Design the large belt wheel on the pedal shaft of a motorised therapy cycle. One carer rolls the machine about, so mass counts.

Axial positions are from the machine's mid-plane, left positive:
- Belt: ribbed, section PJ, five ribs, centred at +8.5 mm. It comes from a 32 mm pulley and must be slowed about 7 to 1. Its cords run 1.2 mm above the rims.
- Shaft: 19.98 mm, with a shoulder facing right at +6.5 mm and a 6 × 6 × 16 key centred at -3.5 mm.
- Right bearing begins at -14 mm. On the left, a fixed bearing boss of 48 mm diameter reaches in to +14 mm and its bearing to +12.5 mm.
- Housing: 132 mm inside radius.
- A sensor at 88 mm radius, its face at -1 mm, reads a 6 × 3 mm magnet once a turn.
- Torque: 29 N m at most, both ways.
- 300 a year.

The ratio sets the diameter. Measured on the cords, 7 × 34.4 mm is about 241, so a 240 mm rim gives 7.05 to 1 and clears the housing.

At that size steel would be heavy, so I turn it from 6061-T6. Rim, grooves and bore are cut in one chucking, which keeps the belt running true. The web is 5 mm thick, with twelve 25 mm holes that leave about 7 mm between them.

The left bearing boss reaches inside the rim's width. The web therefore sits at the rim's right edge, and the left side is hollow out to 226 mm. The hub, 40 mm across, runs right to -13 mm, just short of the bearing.

That length houses the whole key. At 29 N m it presses on the aluminium with 2,900 N over 25 mm², or 116 MPa, well under yield. An M5 set screw in the hub holds the pulley against the shoulder. Set flush, the magnet lies 2.5 mm from the sensor.

The model, in build123d:

```python
"""Crank pulley."""

import math
from build123d import *

CUT = Mode.SUBTRACT
UP, DOWN = (Align.CENTER, Align.CENTER, Align.MIN), (Align.CENTER, Align.CENTER, Align.MAX)
PITCH = {3: 0.5, 4: 0.7, 5: 0.8, 6: 1, 8: 1.25, 10: 1.5}
EDGE = 0.5  # lead-in chamfer
PJ = (2.34, 5, 2.25, 1.6, 1.2)
RIB_ROOT, RIB_RELIEF = 0.5, 0.15  # a groove's root: its width, and how far it goes straight down past the flanks to clear the rib's tip
CRANK_PULLEY_D = 240
BELT_Y, RIM_W = 8.5, 14
PULLEY_HOLES, PULLEY_HOLE_R, PULLEY_HOLE_D, INDEX_R = 12, 62, 25, 88
KEY_6 = (6, 16, 3.5, "A")


def outline(corners):
    """A polygon; a third number rounds that corner."""
    marks = []
    for a, b, c in zip(corners[-1:] + corners[:-1], corners, corners[1:] + corners[:1]):
        here = Vector(*b[:2])
        u, v = (Vector(*a[:2]) - here).normalized(), (Vector(*c[:2]) - here).normalized()
        half = math.radians(u.get_angle(v)) / 2
        if len(b) == 2:
            marks.append([here])
        else:
            marks.append([here + u * (b[2] / math.tan(half)), here + (u + v).normalized() * (b[2] / math.sin(half) - b[2]), here + v * (b[2] / math.tan(half))])
    edges = []
    for mark, after in zip(marks, marks[1:] + marks[:1]):
        edges += [Edge.make_three_point_arc(*mark)] if len(mark) == 3 else []
        edges += [Edge.make_line(mark[-1], after[0])] if (mark[-1] - after[0]).length > 1e-6 else []
    return facing_up(edges)


def facing_up(edges):
    face = Face(Wire(edges))
    return face if face.normal_at().Z > 0 else Face(Wire([edge.reversed() for edge in edges[::-1]]))


def stepped(start, *lands, ends=EDGE, bore=False):
    """Corners (diameter, z) of a row of (diameter, z of its end), with the edges at both ends chamfered."""
    points = []
    for d, end in lands:
        points += [(d, start), (d, end)]
        start = end
    (d0, z0), (d1, z1), by = points[0], points[-1], 2 * ends * (1 if bore else -1)
    return [(d0 + by, z0), (d0, z0 + ends), *points[1:-1], (d1, z1 - ends), (d1 + by, z1)] if ends else points


def half_section(outside, inside=None):
    inside = inside or [(0, outside[0][1]), (0, outside[-1][1])]
    return Plane.XZ * outline([(d / 2, z) for d, z in outside + inside[::-1]])


def rib_places(belt, middle):
    return [middle + (k - (belt[1] - 1) / 2) * belt[0] for k in range(belt[1])]


def rib_widths(belt):
    """Half widths of a 40 degree groove at its root and at its mouth."""
    return RIB_ROOT / 2, RIB_ROOT / 2 + (belt[2] - RIB_RELIEF) * math.tan(math.radians(20))


def ribs(belt, d, middle):
    root, mouth = rib_widths(belt)
    wall = [(d / 2, mouth), (d / 2 - belt[2] + RIB_RELIEF, root), (d / 2 - belt[2], root)]
    return [Plane.XZ * outline([(r, z - w) for r, w in wall] + [(r, z + w) for r, w in wall[::-1]]) for z in rib_places(belt, middle)]


def tapped(d, depth, through=False):
    """A thread at each current location, down its z; a blind one is drilled three pitches deeper."""
    Cylinder(d / 2, depth, align=DOWN, mode=CUT)
    if not through:
        Cylinder(round(d - PITCH[d], 1) / 2, depth + 3 * PITCH[d], align=DOWN, mode=CUT)


def keyway_top(key, d):
    return d / 2 - key[2] + key[0] + 0.3


def keyway(key, d, z0, z1):
    with Locations((0, keyway_top(key, d) / 2, z0)):
        Box(key[0], keyway_top(key, d), z1 - z0, align=UP, mode=CUT)


def facing(origin, z, x=None):
    return Plane(origin, x_dir=x, z_dir=z).location


WEB = (BELT_Y - RIM_W / 2, BELT_Y - 2)
PULLEY_HUB_D, PULLEY_HUB_END, PULLEY_SET_Z = 40, -13, -6
CRANK_PULLEY = (stepped(PULLEY_HUB_END, (PULLEY_HUB_D, WEB[0]), (CRANK_PULLEY_D, BELT_Y + RIM_W / 2)),
                [*stepped(PULLEY_HUB_END, (20, WEB[1]), bore=True), *stepped(WEB[1], (CRANK_PULLEY_D - 14, BELT_Y + RIM_W / 2), ends=0)])
MAGNET_HOLE = 6.1

with BuildPart() as pulley:
    revolve(half_section(*CRANK_PULLEY), Axis.Z)
    revolve(ribs(PJ, CRANK_PULLEY_D, BELT_Y), Axis.Z, mode=CUT)
    with PolarLocations(PULLEY_HOLE_R, PULLEY_HOLES):
        Hole(PULLEY_HOLE_D / 2)
    keyway(KEY_6, 20, PULLEY_HUB_END, WEB[1])
    with Locations(facing((PULLEY_HUB_D / 2, 0, PULLEY_SET_Z), (1, 0, 0))):
        tapped(5, PULLEY_HUB_D / 2, through=True)
    with Locations((INDEX_R, 0)):
        Hole(MAGNET_HOLE / 2)

result = pulley.part
```
